Please design the flat frame of a palm-sized racing quadcopter; everything else bolts or clips to it. Datum: centre of its top face, nose toward +y.

- Motors stand on top at (±26.5, ±26.5): 14.2 mm across, M2 threads on a 9 mm circle at 45 degrees. Each shaft ends 0.05 mm above the face and spins.
- Circuit boards: M2 screws on a 20 mm square.
- Battery tray below: M2 screws at (±19, 0). Two rubber buttons, 4 mm across, rise 1.3 mm above the tray at (0, ±4); a film covers the top face there.
- The cover stands on the nose at x = ±2.4 to ±3.5 and stops on its end at y = 23.4. At the tail it hooks behind flat ends at y = -18.8, beginning at x = ±6.3.
- Motor leads run from each motor along the sides toward the middle.

Each rotor lifts with 1 N. Keep it light. We need 5,000 a year.

Four 1 N lifts at the corners call for a stiff sheet, so the plate is 1.5 mm phenolic laminate, drilled and routed. That thickness also hides the 1.3 mm rubber buttons, which rise into a 9 x 14 mm hole that saves weight.

Each motor has a 15.6 mm pad, held by a 3.3 mm diagonal arm and a 3.1 mm side rail. The rail also carries the motor's leads. If the arm alone took 1 N at 20.3 mm, it would see 16 MPa, well inside the laminate's roughly 100. A hard knock can still break it.

A 4.8 mm bore under each shaft keeps its end from rubbing. The tray's screws pass through short tongues that stand inward from the rails, so the windows can run round them. The nose is 8.4 mm wide for the cover's two feet, and two horns at the tail give its hooks their flat ends. Window corners are rounded by 1.2 mm or more for the cutter.

The part in build123d (millimetres):

```python
"""Main plate."""

from build123d import *

M2_CLEAR = 2.2
ARM = 26.5  # each rotor axis from the centre, in x and in y
PLATE_T = 1.5
MOTOR_PAD_D, MOTOR_PAD_BORE = 15.6, 4.8
MOTOR_PCD = 9  # the mounting circle of 11xx motors
STACK = 20  # the 20 x 20 standard of flight boards
TRAY_BOLT_X = 19
PLATE_FILLET = 2
ARM_EDGE, RAIL_EDGE = 3.55, 30.3  # outer edge of an arm above the diagonal; outer edge of a rail
PLATE_SIDE = [(25.3, 1.3), (RAIL_EDGE, 11.6, 4), (RAIL_EDGE, ARM), (ARM - ARM_EDGE, ARM), (11.8, 11.8 + ARM_EDGE, 3)]
PLATE_NOSE = [(4.2, 21.2, 1.5), (4.2, 23.4, 1)]
HORN_X, HORN_Y = 6.3, -18.8  # the two horns of the tail: their inner edge and their flat end
PLATE_TAIL = [(HORN_X, -14, 1.5), (HORN_X, HORN_Y, 0.3), (7.35, HORN_Y, 0.6)]
PLATE_WINDOW = [(11.5, 5, 2), (12.7, 7, 2), (12.7, 11.55, 1.5), (ARM + 0.7, ARM - 0.45), (ARM + 0.7, 12, 3), (22.7, 3, 1.5), (16.4, 3, 1.2)]
PLATE_HOLE = (9, 14, 3)  # lightening hole under the boards
ROTORS = {"rear right": (1, -1, 1, 5), "front right": (1, 1, -1, -3), "rear left": (-1, -1, -1, -2), "front left": (-1, 1, 1, 2)}


def outline(corners):
    """A face through corners (x, y) or (x, y, radius)."""
    with BuildSketch() as sketch:
        Polygon(*[c[:2] for c in corners], align=None)
        for x, y, radius in (c for c in corners if len(c) == 3):
            fillet(sketch.vertices().sort_by_distance((x, y, 0))[0], radius)
    face = sketch.face()
    return face if face.normal_at().Z > 0 else -face


def both_sides(half):
    return [*half, *[(-x, *rest) for x, *rest in reversed(half)]]


def both_ends(half):
    return [*[(x, -y, *rest) for x, y, *rest in reversed(half)], *half]


def motor_axes():
    return [(side * ARM, end * ARM) for side, end, _, _ in ROTORS.values()]


def plate_outline():
    with BuildSketch() as sketch:
        add(outline(both_sides([*PLATE_TAIL, *both_ends(PLATE_SIDE), *PLATE_NOSE])))
        window = outline(both_ends(PLATE_WINDOW))
        add([window, window.rotate(Axis.Z, 180)], mode=Mode.SUBTRACT)
        with Locations(*motor_axes()):
            Circle(MOTOR_PAD_D / 2)
        roots = [v for v in sketch.vertices() if abs((Vector(abs(v.X), abs(v.Y)) - Vector(ARM, ARM)).length - MOTOR_PAD_D / 2) < 0.01 and abs(abs(v.Y) - ARM) > 0.01]
        fillet(roots, PLATE_FILLET)
        RectangleRounded(*PLATE_HOLE, mode=Mode.SUBTRACT)
    return sketch.face()


with BuildPart() as plate:
    extrude(plate_outline(), amount=PLATE_T, dir=(0, 0, -1))
    with Locations(*motor_axes()):
        Hole(MOTOR_PAD_BORE / 2)  # clears the end of the spinning shaft
        with PolarLocations(MOTOR_PCD / 2, 4, 45):
            Hole(M2_CLEAR / 2)
    with GridLocations(STACK, STACK, 2, 2):
        Hole(M2_CLEAR / 2)
    with GridLocations(2 * TRAY_BOLT_X, 0, 2, 1):
        Hole(M2_CLEAR / 2)

result = plate.part
```
